Two steel forks meet at the waist of an in-pipe robot, turned 90 degrees to each other, and this part links them as a universal joint. Each fork has a slot 12 mm wide that runs 11 mm past its pin's axis; one pin is 6 mm and the other 4 mm, and they cross at one centre, the thinner through the thicker, so both turn with this part and swing in the forks by up to 43 and 34 degrees. It passes a 600 N pull along the robot when a stuck machine is hauled out and up to 25 N m of twist between the halves, works in damp air with grease, and three are needed a year.

Because the pins pass through each other, they can't turn in this block. What slides is its side faces, against the forks' ears. Phosphor bronze runs well on greased steel and doesn't rust, so the block is its own thrust washer.

It is milled to 11.9 × 11.9 mm, which leaves 0.1 mm of play in the 12 mm slots, and is 10 mm thick along the robot. Seen along a pin, its corners reach √(5.95² + 5²) = 7.8 mm, well inside the 11 mm slot at any angle. 

Both bores are reamed in a jig so that they cross at the centre. The 4 mm pin has the least to bear on, since the larger bore cuts away its middle. About 5.3 mm of length is left: 600 / (4 × 5.3) = 28 MPa. Twist is worse: 25,000 / 8.6 = 2,900 N at each end, or 270 MPa if the ears' faces took none, so it is to be tested.

The part in FreeCAD (millimetres):

```python
"""Waist cross."""

import FreeCAD as App
import Part
from FreeCAD import Vector

EASE = 0.3  # chamfer of small bores and journals
YOKE_SLOT = 12
CROSS_W, CROSS_T = YOKE_SLOT - 0.1, 10
PITCH_PIN, YAW_PIN = 6, 4  # both run right through; 25 N m of twist is 1560 N at each ear


def bore(body, way, d, lead):
    """A bore right through the cross along way, with a lead-in at each mouth."""
    body = body.cut(Part.makeCylinder(d / 2, CROSS_W, way * (-CROSS_W / 2), way))
    for inward in (way, way * -1):
        mouth = inward * (-CROSS_W / 2)
        body = body.cut(Part.makeCone(d / 2 + lead, d / 2, lead, mouth, inward))
    return body


part = Part.makeBox(CROSS_W, CROSS_W, CROSS_T, Vector(-CROSS_W / 2, -CROSS_W / 2, -CROSS_T / 2))
part = bore(part, Vector(0, 1, 0), PITCH_PIN, EASE)
part = bore(part, Vector(1, 0, 0), YAW_PIN, EASE)

result = part.removeSplitter()
Part.show(result)
```
